The upper ends of two aluminium columns on a laboratory device are open and sharp, at a height where hands pass. Close them.
- Column end: 80 x 40 mm, sawn square, corners rounded to 3 mm.
- In its middle is a hollow of 19 x 34 mm, its 34 mm side parallel to the column's 40 mm side, with 2 mm corner radii. It is free for at least 20 mm down.
- Six slots, 8 mm wide, also run out at the end: two in each long side, one in each short side.
- Splashes of water and solvent shouldn't run into the column.
- No load but a hand leaning on it; it shouldn't come off by accident.
- 40 a year, with no money for a mould.

At 40 a year and without a mould, sintered PA12 is the simple way: it needs no tooling and stands the splashes.

The top is a 4 mm plate of 82 x 42 mm. It overhangs the column by 1 mm all round, which hides the sawn edge, covers all six slots and makes water drip off outside.

A plug below it finds the middle. It measures 18.6 x 33.6 mm, so it has 0.2 mm a side in the column's hollow, 0.4 mm in all. That is enough for most pairs, but not for the worst: printed part and extrusion can each be out by about 0.3 mm, which leaves the plug 0.2 mm too wide. So each cap is tried dry, and a tight plug is rubbed down with emery paper before it is glued. It is 8 mm long, so the cap can't tip while its glue sets. The glue keeps it on; a snap would have to rely on the hollow's tolerance.

The plug is hollow, with 2 mm walls. That saves powder and lets loose powder out, since it is open below.

The model, in build123d:

```python
"""Column cap."""

import math
from build123d import *

COLUMN = (80, 40)
ADD = Mode.ADD
CUT = Mode.SUBTRACT


def sin(a):
    return math.sin(math.radians(a))


def tan(a):
    return math.tan(math.radians(a))


def outline(corners):
    """A face through corners (x, y). A third number breaks the corner: a chamfer if positive, a radius if negative."""
    runs = []
    for a, b, c in zip(corners[-1:] + corners[:-1], corners, corners[1:] + corners[:1]):
        p, size = Vector(*b[:2]), b[2] if len(b) > 2 else 0
        u, v = (Vector(*a[:2]) - p).normalized(), (Vector(*c[:2]) - p).normalized()
        half = u.get_angle(v) / 2
        back = size if size >= 0 else -size / tan(half)
        crown = [p + (u + v).normalized() * -size * (1 / sin(half) - 1)] if size < 0 else []
        runs.append([p + u * back, *crown, p + v * back] if size else [p])
    edges = []
    for run, following in zip(runs, runs[1:] + runs[:1]):
        if len(run) > 1:
            edges.append(Edge.make_three_point_arc(*run) if len(run) == 3 else Edge.make_line(*run))
        if (following[0] - run[-1]).length > 1e-6:
            edges.append(Edge.make_line(run[-1], following[0]))
    return Face(Wire(edges))


def oblong(x0, x1, y0, y1, corner=0):
    return [(x0, y0, corner), (x1, y0, corner), (x1, y1, corner), (x0, y1, corner)]


def slab(corners, z0, z1, mode=ADD, on=Plane.XY):
    extrude(on.offset(z0) * outline(corners), z1 - z0, dir=on.z_dir, mode=mode)


with BuildPart() as p:
    slab(oblong(-COLUMN[0] / 2 - 1, COLUMN[0] / 2 + 1, -COLUMN[1] / 2 - 1, COLUMN[1] / 2 + 1, -3), 0, 4)
    slab(oblong(-9.3, 9.3, -16.8, 16.8, -2), -8, 0)
    slab(oblong(-7.3, 7.3, -14.8, 14.8, -1), -8, 0, CUT)

result = p.part
```
